- Closes the top of a measuring machine's upright ram and links it to what moves, balances and stops it.
- Datum: ram axis, ram's top face; x right, y rearward, z up.
- Ram: 40 mm square, M4 threads at x ±15, y ±15.
- Balance cylinder from below: M12 x 1 stud, 9 mm long. Rod lock from above: M12 x 1 stud, 8 mm long. Both on the axis.
- Drive belt: runs upright at x 20, its back at y 51.7; held by M3 screws 8 mm to either side.
- Rubber buffers, 12 mm across, at x 17, y 31, above and below.
- A fixed mast fills x below 0 from y 34. Limit switches stand 2 mm out of it at y 44, and sense metal 1 mm away.
- A 2.5 mm probe lead passes down at x -14.
- Belt force 75 N peak. The head travels 350 mm; keep it light. 150 a year.

One aluminium block does it all: a 40 mm square on the ram, with an arm that reaches back to the belt. Milling from bar suits 150 a year.

The thickness of 18 mm comes from the centre thread, where the two studs take 9 and 8 mm from opposite ends. Strength doesn't decide it: 75 N at 32 mm from the arm's root gives 2.4 N·m, and about 3 MPa in a section of 17 x 18 mm.

The arm's left side runs at x 3. That clears the mast by 3 mm and passes the switches at their 1 mm, so no separate flag is needed. The arm is wide enough to cover both buffers. Its rear face lies at y 51.7, flat against the belt's back.

The ram's screws are sunk 6 mm, and a 4 mm hole passes the probe's lead.

The part in CadQuery (millimetres):

```python
"""Ram head. The brief's datum, the ram's axis at its top face, lies here at x 0, y 468, z 1838."""

from math import pi
import cadquery as cq

RAM_Y = 468
RAM = 40
RAM_Z = (1308, 1838)
RAM_SCREW = 15
SLEEVE = 80
HEAD_T = 18
MAST_GAP = 3  # between the mast and the ram's head; the limit switches stand out of the mast, and are set by their thread
PROBE_LEAD_X = -14
BELT_PITCH = 2
BELT_T = 1
PULLEY = 30
BLOCK_HALF = 22
BELT_PLANE = 20
CLAMP_SCREW = 8
PITCHES = {2: 0.4, 3: 0.5, 4: 0.7, 5: 0.8, 6: 1, 8: 1.25, 10: 1.5, 12: 1.75, 16: 2}
CLEARANCE = {3: 3.4, 4: 4.5, 5: 5.5, 6: 6.6, 8: 9}
HEADS = {3: (5.5, 2.5), 4: (7, 3), 5: (8.5, 4), 6: (10, 5), 8: (13, 6)}  # ISO 4762: head, key
BOTH = (-1, 1)


def tip_r(teeth):
    """A GT2 pulley's outside radius."""
    return teeth * BELT_PITCH / (2 * pi) - 0.25


STRAND = tip_r(PULLEY) + BELT_T
Z_BELT_Y = RAM_Y + SLEEVE / 2 + BLOCK_HALF


def tap(at, d, depth):
    """The tool for a blind tapped hole along -y. It ends in the drill's point, under a thread after 3.5 pitches of core hole."""
    core = d - PITCHES[d]
    deep = depth + 3.5 * PITCHES[d]
    return (
        cq.Workplane("XY", origin=at)
        .polyline([(0, 0), (d / 2, 0), (d / 2, -depth), (core / 2, -depth), (core / 2, -deep), (0, -deep - 0.3 * core)])
        .close()
        .revolve(360, (0, 0), (0, 1))
    )


RAM_SCREWS = [(s * RAM_SCREW, RAM_Y + t * RAM_SCREW) for s in BOTH for t in BOTH]
HEAD_TOP, HEAD_MID, HEAD_REACH = RAM_Z[1] + HEAD_T, RAM_Z[1] + HEAD_T / 2, Z_BELT_Y - STRAND


def make_ram_head():
    """Holds the balance cylinder and its rod lock; its arm reaches back to the Z belt, the buffers and the limit switches."""
    half, reach = RAM / 2, BELT_PLANE + CLAMP_SCREW + 4
    # corners (x, y, radius)
    corners = [
        (-half, RAM_Y - half, 2),
        (half, RAM_Y - half, 2),
        (half, RAM_Y + half, 6),
        (reach, RAM_Y + half + 12, 6),
        (reach, HEAD_REACH, 1),
        (MAST_GAP, HEAD_REACH, 1),
        (MAST_GAP, RAM_Y + half, 4),
        (-half, RAM_Y + half, 2),
    ]
    head = (
        cq.Workplane("XY", origin=(0, 0, RAM_Z[1]))
        .polyline([(x, y) for x, y, r in corners])
        .close()
        .extrude(HEAD_T)
    )
    for x, y, r in corners:
        head = head.edges("|Z").edges(cq.selectors.NearestToPointSelector((x, y, HEAD_MID))).fillet(r)

    head = (
        head.faces(">Z")
        .workplane(origin=(0, 0, HEAD_TOP))
        .pushPoints([(0, RAM_Y)])
        .hole(12)
        .pushPoints(RAM_SCREWS)
        .cboreHole(CLEARANCE[4], HEADS[4][0] + 1, 6)
        .pushPoints([(PROBE_LEAD_X, RAM_Y)])
        .hole(4)
    )
    for s in BOTH:
        head = head.cut(tap((BELT_PLANE + s * CLAMP_SCREW, HEAD_REACH, HEAD_MID), 3, 7))
    return head


result = make_ram_head()
```
